The rear of the truck's body needs a removable cover. Mechanics take it off by hand to reach the electronics and to draw out a battery 350 wide. Positions are from the truck's middle, the floor and the tail's outer plane.

- The tail is flat to 205 each side, then slants forward at 36 degrees. The side covers, 2 mm thick, begin on the slants, 247 out and 31 forward.
- A skirt ends at 147 below; a hood begins at 1,005 above.
- Two studs, 160 out and 975 high, have 7 mm shoulders 3 long and 11 mm heads.
- M5 threads are 178 out, at 176 and 975 high.
- Recessed pulls to fit: 90 x 32 bodies, with M4 screws 108 apart.
- The electronics inside need air.

Dusty indoor sites; 120 a year, one to a truck.

A mechanic should be able to hang the door before fastening it. Two 12 mm holes pass over the studs' heads. The door then drops 2.5, rests on the shoulders, and the heads keep it in. Four M5 screws, in 6.6 holes, hold it for travel.

It is 853 high, from 148 to 1,001. That leaves 4 under the hood, enough for the 2.5 lift.

The sheet is 2 mm DC01, like the side covers' thickness, so the faces run flush. It is bent 36 degrees near each edge, with an 18 mm outer radius, and ends 2 short of the side covers. These returns stiffen the tall edges. The opening is far wider than the battery.

Two pulls sit 100 either side of the middle, 790 high. Their screws go into M4 rivet bushes, set in 7 mm holes. Air passes through 36 slots of 70 x 6, in a low and a high group, so warm air can rise out. Powder coat protects it.

The part in CadQuery (millimetres):

```python
"""Door. It hangs behind the heads of two studs, and is lifted off them.

z = 0 is its lower edge, 148 above the floor; the tail's outer plane is x = -316, and y = 0 is the truck's middle.
"""

import cadquery as cq

SIDES = (1, -1)
COVER_PLAN = [(10, 445), (-140, 445), (-316, 205)]
PLAN_R, COVER_T, COVER_Z, SEAM = 18, 2, (148, 1003), 2
SLANT = cq.Vector(*COVER_PLAN[2]) - cq.Vector(*COVER_PLAN[1])
DOOR_SEAM = 245
DOOR_SCREW_Y = 178
VENTS = dict(size=(70, 6), pitch=(90, 16), count=(3, 6), z=(430, 880))
DOOR_STUD = dict(y=160, shoulder=7, head=11, hole=12, length=3.1)  # DIN 923 M5
DOOR_LIFT = (DOOR_STUD["hole"] - DOOR_STUD["shoulder"]) / 2
DOOR_PULL_AT, DOOR_PULL, DOOR_PULL_PITCH = (100, 790), (90, 32, 20), 108
COVER_RIB_IN = 28
COVER_RIB_Z = (COVER_Z[0] + COVER_RIB_IN, COVER_Z[1] - COVER_RIB_IN)
CLEARANCE = {3: 3.4, 4: 4.5, 5: 5.5, 6: 6.6, 8: 9, 10: 11, 12: 13.5}
RIVET_BUSHES = {4: (7, 9.5, 3.8), 5: (8.4, 11, 4.4)}  # hole, body, height


def both_halves(half):
    return half + [(x, -y) for x, y in half[::-1]]


def on_slant(along, inset=0):
    """A point on the cover's slanted face, seen from above."""
    way = SLANT.normalized()
    out = cq.Vector(way.y, -way.x)
    point = cq.Vector(*COVER_PLAN[1]) + way * along - out * inset
    return point.x, point.y


def pull_screws():
    return [(s * DOOR_PULL_AT[0] + k * DOOR_PULL_PITCH / 2, DOOR_PULL_AT[1]) for s in SIDES for k in SIDES]


x, low = COVER_PLAN[2][0], COVER_Z[0]
inner_x = x + COVER_T
outer_end = on_slant(DOOR_SEAM + SEAM)
inner_end = on_slant(DOOR_SEAM + SEAM, COVER_T)
inner_corner = (inner_x, inner_end[1] + (inner_x - inner_end[0]) * SLANT.y / SLANT.x)

# the bent sheet
outer = both_halves([outer_end, COVER_PLAN[2]])
inner = both_halves([inner_end, inner_corner])
part = cq.Workplane("XY").polyline(outer + inner[::-1]).close().extrude(COVER_Z[1] - SEAM - low)
part = part.faces("<X").edges("|Z").fillet(PLAN_R)
part = (
    part.edges("|Z")
    .filter(lambda e: abs(e.Center().x - inner_x) < 0.01)
    .fillet(PLAN_R - COVER_T)
)

# holes for the screws, the studs and the pulls' rivet bushes
back = cq.Workplane("YZ", origin=(x, 0, 0))
part = part.cut(
    back.pushPoints([(s * DOOR_SCREW_Y, z - low) for s in SIDES for z in COVER_RIB_Z])
    .circle(CLEARANCE[6] / 2)
    .extrude(COVER_T)
)
part = part.cut(
    back.pushPoints([(s * DOOR_STUD["y"], COVER_RIB_Z[1] - DOOR_LIFT - low) for s in SIDES])
    .circle(DOOR_STUD["hole"] / 2)
    .extrude(COVER_T)
)
part = part.cut(
    back.pushPoints([(y, z - low) for y, z in pull_screws()])
    .circle(RIVET_BUSHES[4][0] / 2)
    .extrude(COVER_T)
)

# vents
for z in VENTS["z"]:
    part = part.cut(
        cq.Workplane("YZ", origin=(x, 0, z - low))
        .rarray(*VENTS["pitch"], *VENTS["count"])
        .slot2D(*VENTS["size"])
        .extrude(COVER_T)
    )

# openings for the pulls
part = part.cut(
    back.pushPoints([(s * DOOR_PULL_AT[0], DOOR_PULL_AT[1] - low) for s in SIDES])
    .rect(DOOR_PULL[0] + 1, DOOR_PULL[1] + 1)
    .extrude(COVER_T)
    .edges("|X")
    .fillet(4)
)

result = part
```
